The top wafer in our open carrier needs a lid that keeps drips off, can be seen through and doesn't hold charge. The wafer is 300 mm across and centred in the carrier; use that centre as datum.

The lid slides in from the rear, along grooves 5.5 mm high in the aluminium side walls. The groove floors are 381 mm apart, the mouths 366 mm, and the walls run 193 mm forward and back. Near each front corner a wire post swings a full sweep, reaching 44 mm from an axis at 190 mm sideways and 154 mm forward; keep out of its way. Four screws with 2 mm nylon tips press down from above, 188 mm sideways, at 98 mm forward and 184 mm back. They must also stop the lid from sliding out. Temperatures run from 15 to 60 °C. 600 a year.

Seeing through it and shedding charge point to static-dissipative polycarbonate. It's a flat outline, so routing from sheet needs no mould.

Sheet 5 mm thick slides in the 5.5 mm groove. It's 379.5 mm wide, which leaves 1.5 mm across. From 20 to 60 °C the sheet outgrows the aluminium walls by 380 × 0.000042 × 40 = 0.6 mm, so 0.9 mm remains.

At the front, full width stops 109 mm ahead of centre, 1 mm clear of the swinging posts. A tapered tongue carries on to the front edge. Its sides pass 188 mm from the wafer's centre, so the whole 150 mm radius stays covered. The inside corners have a 5 mm radius against cracking, and the tongue's corners 20 mm.

Under each screw is a seat 0.6 mm deep and 3.5 mm wide, open to the edge. The tip drops in and holds the lid lengthwise, with 0.75 mm each way for growth.

CAD program (build123d, mm):

```python
"""Cover. The front corners are cut back to let the gates swing in."""

from build123d import *

WIDTH = 390
DEPTH = 386
FRONT, BACK = -DEPTH / 2, DEPTH / 2
SIDES = (-1, 1)  # left, right
COVER_W = 379.5
COVER_T = 5
COVER_SHOULDER_Y, COVER_SHOULDER_X, COVER_TONGUE_X = -109, 154, 106
COVER_TONGUE_R, COVER_SHOULDER_R = 20, 5
COVER_SCREW_YS = (-98, 184)
COVER_SCREW_IN = 7
COVER_SEAT_W, COVER_SEAT_DEPTH = 3.5, 0.6  # the tips stand in these seats, with room for the sheet to grow

half = [(COVER_TONGUE_X, FRONT), (COVER_SHOULDER_X, COVER_SHOULDER_Y),
        (COVER_W / 2, COVER_SHOULDER_Y), (COVER_W / 2, BACK)]
with BuildPart() as cover:
    with BuildSketch() as outline:
        Polygon(*half, *[(-x, y) for x, y in half[::-1]], align=None)
        fillet(outline.vertices().group_by(Axis.Y)[1].sort_by(Axis.X)[1:3], COVER_SHOULDER_R)
        fillet(outline.vertices().group_by(Axis.Y)[0], COVER_TONGUE_R)
    extrude(amount=COVER_T)
    with BuildSketch(Plane.XY.offset(COVER_T)):
        with Locations(*[(s * WIDTH / 2, y) for s in SIDES for y in COVER_SCREW_YS]):
            SlotCenterToCenter(2 * COVER_SCREW_IN, COVER_SEAT_W)
    extrude(amount=-COVER_SEAT_DEPTH, mode=Mode.SUBTRACT)

result = cover.part
```
